Two of these earth a sliding metal case to its bay, one on the top face and one underneath, so we need 40,000 a year.

The case sheet is 0.8 mm thick. Two parallel slots leave a web 8.9 mm wide between them, straight over 26.4 mm; the slots are 30 mm long overall, and their outer edges are 11.1 mm apart. The strip has to hold on that web without tools or fasteners.

The bay's face lies 0 to 0.5 mm from the sheet's outer face. The case slides in across the web, and the bay's edge must pass over the strip without catching it. Contact has to hold at every gap and at several points along the length, also after many swaps. Dry indoor air.

Contact at every gap means more spring rise than play. The strip is shaped like a low gable that stands 0.9 mm above the sheet. When pressed it first settles 0.15 mm onto the web's edges, so at the widest gap of 0.5 mm it is still sprung by 0.25 mm.

It is 301 spring stainless of 1500 MPa temper, 0.1 mm thick, blanked as a comb and formed on a multi-slide. Six fingers, each 4.3 mm wide with 0.5 mm gaps, yield separately and give six contacts in 28.3 mm. The gable rises at 14° from below the sheet's face, so the bay's edge rides up it at every gap. On a level web the edge would strike the round of the outer bend at gaps under about 0.25 mm, at up to 60°.

Both long edges go down through the slots and hook 0.8 mm under the web, which stops them springing out. Along one edge the fingers share an unbroken spine, so the strip is one piece to handle; along the other they are free and snap over the web. When a finger is pressed flush it spreads by about 0.25 mm, and by 0.75 mm at the hooks, and the slots have room for that. Bends have a radius of 0.4 mm, four thicknesses, and run across the rolling direction, since strip this hard can crack along it.

A web level with the sheet would miss the tightest gaps: the foil on the web itself takes 0.1 mm, so at gap 0 it would have no room, and pressing it solid would flatten the ridge for good. The case's designer is therefore asked to press the web in by 0.5 mm, with slots 4 mm longer, 34 mm overall, for the ramps at its ends. The insulating film inside the case must stay unglued there, free to lift by 1 mm over the web and the hooks. The gable stands 1.4 mm above the sunk web, and a finger pressed flush is bent to about 1080 MPa, which calls for the 1500 MPa temper.

CAD program (FreeCAD, mm):

```python
"""EMI strip. z = 0 is the outer face of the web that it hooks round, 0.5 below the rest of the sheet."""

import FreeCAD as App
import Part
from FreeCAD import Vector

SHEET = 0.8
EMI_WEB = 8.9
FINGERS, FINGER_PITCH, FINGER_GAP, FINGER_SPAN = 6, 4.8, 0.5, 9.4
FOIL, FOIL_R, FINGER_RISE, FINGER_KNEE, FINGER_HOOK, FINGER_ROOT = 0.1, 0.4, 1.4, 0.15, 0.8, -0.3

length = FINGERS * FINGER_PITCH - FINGER_GAP
half, tip, under = FINGER_SPAN / 2, EMI_WEB / 2 - FINGER_HOOK, -SHEET - FOIL / 2
gable = [(half, under), (half, FINGER_KNEE), (0, FINGER_RISE - FOIL / 2), (-half, FINGER_KNEE), (-half, under)]

# Closed tube of foil, around the middle line of the gable
points = [Vector(-length / 2, y, z) for y, z in gable]
profile = Part.Face(Part.makePolygon(points + points[:1])).makeOffset2D(FOIL / 2, join=2)
strip = profile.extrude(Vector(length, 0, 0))
long_edges = [e for e in strip.Edges if e.BoundBox.XLength > length / 2]
strip = strip.makeFillet(FOIL_R + FOIL, long_edges).Solids[0]
ends = [f for f in strip.Faces if f.BoundBox.XLength < length / 2]
strip = strip.makeThickness(ends, -FOIL, 1e-4)

# Opening between the hooks
strip = strip.cut(Part.makeBox(2 * length, 2 * tip, 2 * SHEET, Vector(-length, -tip, -2 * SHEET)))

# Gaps between the fingers, which stay joined along the +y side
gap_starts = [(i - (FINGERS - 2) / 2) * FINGER_PITCH - FINGER_GAP / 2 for i in range(FINGERS - 1)]
upper_gaps = [
    Part.makeBox(FINGER_GAP, 2 * FINGER_SPAN, FINGER_RISE - FINGER_ROOT, Vector(x, -FINGER_SPAN, FINGER_ROOT))
    for x in gap_starts
]
lower_gaps = [
    Part.makeBox(FINGER_GAP, FINGER_SPAN, 2 * SHEET, Vector(x, -FINGER_SPAN, -2 * SHEET))
    for x in gap_starts
]

result = strip.cut(upper_gaps).cut(lower_gaps).removeSplitter()
Part.show(result)
```
